- Job: carries a slit valve's gate through a bellows, from the carrier below.
- Datum: stem axis, level with the gate's middle; y to the rear.
- Gate: its back recess is 50 mm wide, with the floor 5 mm behind the axis and leaning back 1.2°. It has M8 threads 16 mm above and below the middle, and its lower edge is 36 mm down. A 0.5 mm shim lies between.
- Bellows: 76 × 54 mm, thin welded rings; lower end 186 mm down.
- Carrier: seat 73 mm wide, 210 mm down; 11 mm holes at (±9, ±25), whose M10 screws rise 12 mm; 6 mm dowels, 9 proud, at (±24, 0).
- Passes a 54 mm bore, swaying 1.5 mm.
- Load: 5.2 kN to the rear at the gate's middle, 3 kN of it from the seal. Bending changes the seal's squeeze.
- Vacuum, traces of process gas, 120 °C.
- 500 a year.

Stiffness sets the diameter. At 50 mm the shaft bends 0.11 mm under the seal's 3 kN over its 186 mm; at 40 mm it would bend 0.27 mm. It still has 2 mm a side in the 54 mm bore.

I turn it from 316L, which welds well and suits vacuum, and electropolish it before the bellows goes on. The gate's seat is milled at 1.2°, 5.5 mm behind the axis to leave room for the shim. The remaining 19.5 mm segment is the weakest section: 5.2 kN × 36 mm gives about 113 MPa. A ledge under the seat carries the gate, and two screws enter from behind.

The foot is 72 mm wide and 24 mm thick, so its blind M10 holes leave 5 mm of steel towards the vacuum. A lip 0.5 mm thick and 76 mm wide at its top takes the bellows' weld. A shallow channel underneath leaves two lands under the screws.

The part in FreeCAD (millimetres):

```python
"""Stem. The origin is level with the gate's middle. The bellows is welded to a lip on the foot, away from the bent shaft."""

import FreeCAD as App
import Part
from FreeCAD import Vector

PITCH = {3: 0.5, 4: 0.7, 5: 0.8, 6: 1, 8: 1.25, 10: 1.5, 12: 1.25}
CLEARANCE = {3: 3.4, 5: 5.5, 6: 6.6, 8: 9, 10: 11}
COUNTERBORE = {3: 6.5, 6: 11, 8: 14, 10: 17.5}
DOWEL_SLIP = 6.02
DOWEL_HOLE = 12
BOX_H = 302
LEAN = 1.2
GATE, GATE_Z = (358, 72, 15), 366
GATE_T = 42
GATE_RECESS = 12
GATE_FACE = 25
GATE_SCREWS = [(0, -16), (0, 16)]
GATE_GRIP = 11
SHIM_T = 0.5
GATE_SEAT = GATE_T - GATE_RECESS
GATE_ON_STEM = App.Placement(Vector(0, 0, 0), App.Rotation(Vector(1, 0, 0), 90 - LEAN)) * App.Placement(
    Vector(0, 0, GATE_FACE), App.Rotation()
)  # leans back, to land parallel to the seat
STEM_D, STEM_TOP, STEM_ROOT_R, FOOT_D, FOOT_T, FOOT_TAP = 50, 28, 2, 72, 24, 14.5
FOOT_CHANNEL = (30, 0.5)  # leaves two lands under the screws
STEM_SCREWS, STEM_DOWELS = [(x, y) for x in (-9, 9) for y in (-25, 25)], [(-24, 0), (24, 0)]  # the dowels square the gate to its seat
BELLOWS_OD = 76
BELLOWS_L = 110
NECK_H = 12
LIP_T = 0.5
BELLOWS_Z = BOX_H - NECK_H - BELLOWS_L
STEM_Z = BELLOWS_Z - FOOT_T


def on(level, points):
    """Places on a face parallel to XY, with z into the metal."""
    return [App.Placement(Vector(x, y, level), App.Rotation()) for x, y in points]


def sink(shape, places, d, depth):
    return shape.cut([Part.makeCylinder(d / 2, depth).transformed(place.toMatrix()) for place in places])


def tap(shape, places, size, depth):
    shape = sink(shape, places, size, depth)
    return sink(shape, places, size - PITCH[size], depth + 3 * PITCH[size])


def ream(shape, places, d, depth):
    shape = sink(shape, places, d, depth)
    return sink(shape, places, round(d - 0.2, 1), depth + 1)


def counterbore(shape, places, size, through, depth):
    shape = sink(shape, places, CLEARANCE[size], through)
    return sink(shape, places, COUNTERBORE[size], depth)


foot = STEM_Z - GATE_Z
root = foot + FOOT_T
shaft = Part.makeCylinder(STEM_D / 2, STEM_TOP - root, Vector(0, 0, root))
lip = Part.makeCylinder(BELLOWS_OD / 2, LIP_T, Vector(0, 0, root - LIP_T))
flange = Part.makeCylinder(FOOT_D / 2, FOOT_T, Vector(0, 0, foot))
stem = flange.multiFuse([lip, shaft]).removeSplitter()

root_edges = [
    e
    for e in stem.Edges
    if isinstance(e.Curve, Part.Circle)
    and abs(e.Curve.Radius - STEM_D / 2) < 1e-4
    and abs(e.CenterOfMass.z - root) < 1e-4
]
stem = stem.makeFillet(STEM_ROOT_R, root_edges)

width, depth = FOOT_CHANNEL
stem = stem.cut(Part.makeBox(BELLOWS_OD, width, depth, Vector(-BELLOWS_OD / 2, -width / 2, foot)))

seat = GATE_SEAT + SHIM_T
gate = Part.makeBox(GATE[0], GATE[1], 2 * seat, Vector(-GATE[0] / 2, -GATE[1] / 2, -seat))
stem = stem.cut(gate.transformed(GATE_ON_STEM.toMatrix()))

back = [GATE_ON_STEM * place for place in on(-GATE_SEAT - 2 * GATE_GRIP, GATE_SCREWS)]
stem = counterbore(stem, back, 8, 2 * GATE_GRIP, GATE_GRIP)
stem = tap(stem, on(foot, STEM_SCREWS), 10, FOOT_TAP)
stem = ream(stem, on(foot, STEM_DOWELS), DOWEL_SLIP, DOWEL_HOLE)

result = stem.removeSplitter()
Part.show(result)
```
